For pouring water on sauna stones we supply a ladle, 300 a year. This note covers its bowl.

It should hold at least 60 ml, since a larger splash only drowns the stones. When not in use it stands in a bucket liner 230 mm wide inside, on its own foot. Measured from the foot and the bowl's axis, the handle's shoulder is centred 42 mm up and 36.4 mm out, and the handle rises outward at 35° so that it rests on the bucket's rim. The handle is 20 mm thick with a round tenon, 9.9 mm in diameter and 12 mm long, to be glued in.

The bowl is soaked, then dried in hot air, day after day. It gets knocked against stones, and hands may touch it when it's hot.

Wood stays comfortable to touch in the heat, so the bowl is turned from pine, 84 mm in diameter and 50 mm high. The hollow is 52 mm wide and 38 mm deep with a bevelled corner at the bottom, and holds about 76 ml to the brim. I leave the walls 16 mm and the floor 12 mm thick, which stands up to knocks and gives the handle something to hold.

The top 16 mm of the outside is turned to a cone that leans in by 35°. The handle then meets the surface squarely without any carving, though its flat shoulder leaves a gap of about 1 mm at each side of the round cone. The cone also thins the rim to about 5 mm for pouring.

The tenon's 10 mm hole is drilled in a jig, at right angles to the cone. Along that line the wall is 12.7 mm thick, so the hole opens into the hollow and the 12 mm tenon fills almost all of it. That uses the whole wall for glue, which must be waterproof.

The model, in CadQuery:

```python
"""Ladle bowl."""

from math import cos, radians, sin, tan
import cadquery as cq

LADLE_TILT = 35
LADLE_TENON = (10, 12)
BOWL_R, BOWL_H, BOWL_BEVEL, HOLLOW_R, HOLLOW_DEPTH, HOLLOW_CORNER = 42, 50, 16, 26, 38, 8
BOWL_RIM = BOWL_R - BOWL_BEVEL * tan(radians(LADLE_TILT))

LADLE_SEAT = cq.Plane(
    origin=((BOWL_R + BOWL_RIM) / 2, 0, BOWL_H - BOWL_BEVEL / 2),
    xDir=(0, 1, 0),
    normal=(cos(radians(LADLE_TILT)), 0, sin(radians(LADLE_TILT))),
)

floor = BOWL_H - HOLLOW_DEPTH
bowl = (
    cq.Workplane("XZ")
    .polyline([
        (0, 0), (BOWL_R - 6, 0), (BOWL_R, 6), (BOWL_R, BOWL_H - BOWL_BEVEL), (BOWL_RIM, BOWL_H),
        (HOLLOW_R, BOWL_H), (HOLLOW_R, floor + HOLLOW_CORNER), (HOLLOW_R - HOLLOW_CORNER, floor), (0, floor),
    ])
    .close()
    .revolve(360, (0, 0), (0, 1))
)
socket = cq.Workplane(LADLE_SEAT).circle(LADLE_TENON[0] / 2).extrude(-22)

result = bowl.cut(socket)
```
